Two people lift a spray drone of about 57 kg by a grip on each side. Please design the grip itself. It runs level between two upright aluminium struts, 10 mm thick and centred 260 mm apart, which can still be shaped to suit it. Taking the grip's axis as datum, the frame's underside is 75 mm above, the tank's side 69 mm inboard, and a 12 mm hose runs with its axis about 45 mm inboard. Allow for a snatch of twice the weight, so 560 N on each grip, possibly all at mid-span. Hands will be gloved and wet with spray. We need 400 a year.

A gloved hand closes well round 25 mm, and that leaves some 26 mm to the hose. I use 6061-T6 tube with a 1.5 mm wall, which welds to the struts.

The struts' inner faces are 250 mm apart. With 560 N at mid-span and no help from the welds, the moment is 560 × 0.25 / 4 = 35 N m. The tube's section modulus is 614 mm³, so the stress is 57 MPa. If the welds hold the ends rigid, they see half of that, which matters because welding softens the metal there.

The length is 280 mm, so 5 mm stands out beyond each strut and gives the weld a shoulder. The piece is only sawn. Its wall has no holes to let spray in, its open ends take push-in plugs, and it is powder-coated together with its struts after welding.

The part in FreeCAD (millimetres):

```python
"""Handle."""

import FreeCAD as App
import Part
from FreeCAD import Vector

X = Vector(1, 0, 0)
HANDLE_D = 25
HANDLE_WALL = 1.5
HANDLE_L = 280


def pipe(d, wall, x0, x1):
    start = Vector(x0, 0, 0)
    outer = Part.makeCylinder(d / 2, x1 - x0, start, X)
    inner = Part.makeCylinder(d / 2 - wall, x1 - x0, start, X)
    return outer.cut(inner)


def make_handle():
    return pipe(HANDLE_D, HANDLE_WALL, -HANDLE_L / 2, HANDLE_L / 2)


result = make_handle()
Part.show(result)
```
